Inside a therapy glove, one stiff plate on the back of the hand anchors the air actuators of all four fingers. It needs a skin-side cover, 60,000 a year.

Coordinates are in mm, x toward the little finger and z up the hand from the cuff's edge. The plate's corners, with their radii, are (-26, 88) R5, (-3, 59) R10, (27, 57) R6, (33, 68) R8, (25, 87) R8, (8, 95) R10 and (-8, 95) R10. Its skin face is flat but for four dimples 4 mm across.

The knuckles lie at (-20, 100), (2.3, 101.5), (21, 96.5) and (34, 81.3) and must move freely. There is 1.5 mm between plate and hand. Each actuator can tip the plate with 0.23 N m, all four at once. The skin is bare and may be numb.

With four actuators tipping it together, the plate can bear on any part of its rim, so the cover has to be whole and reach past the edge everywhere. I cut one sheet of 1.5 mm faced foam to the plate's outline plus 1 mm. Four separate patches would leave bare plastic between them.

The result covers about 17 cm². The nearest knuckle, the little finger's, is 6.1 mm from the plate's edge, so 5 mm stay free after the overhang. The sheet runs across the four dimples and needs no holes.

It is self-adhesive foam, cut on a steel-rule die. The outline is made only of straight lines and rounded corners, which a bent steel rule follows easily, and no sharp corner is left to lift when the hand slides in.

CAD program (OpenSCAD, mm):

```openscad
// Knuckle lining.

$fn = 96;

STAY_T = 1.5;
KNUCKLE_PLATE = [[-26, 88, 5], [-3, 59, 10], [27, 57, 6], [33, 68, 8], [25, 87, 8], [8, 95, 10], [-8, 95, 10]];  // one stay for the four inlets: x, z, corner radius
LINING_T = 1.5;
LINING_OVER = 1;

// The outward normal of the edge from a to b, counterclockwise.
function normal(a, b) = [b.y - a.y, a.x - b.x] / norm([b.x - a.x, b.y - a.y]);

// The arc at corner p, between its neighbours a and b.
function corner_arc(a, p, b) =
    let (
        r = p[2],
        m = normal(a, p),
        n = normal(p, b),
        centre = [p.x, p.y] - r * (m + n) / (1 + m * n),
        start = atan2(m.y, m.x),
        sweep = acos(m * n),
        steps = ceil($fn * sweep / 360)
    )
    [for (i = [0 : steps])
        let (angle = start + sweep * i / steps)
        centre + r * [cos(angle), sin(angle)]];

// A face through [x, y, corner radius], convex and counterclockwise.
module rounded(corners) {
    count = len(corners);
    polygon([
        for (i = [0 : count - 1])
            each corner_arc(corners[(i + count - 1) % count], corners[i], corners[(i + 1) % count])
    ]);
}

// Sketches drawn in x and z.
module back_plane(y) {
    translate([0, y, 0])
        rotate([90, 0, 0])
            children();
}

back_plane(-STAY_T)
    linear_extrude(LINING_T)
        offset(delta = LINING_OVER)
            rounded(KNUCKLE_PLATE);
```
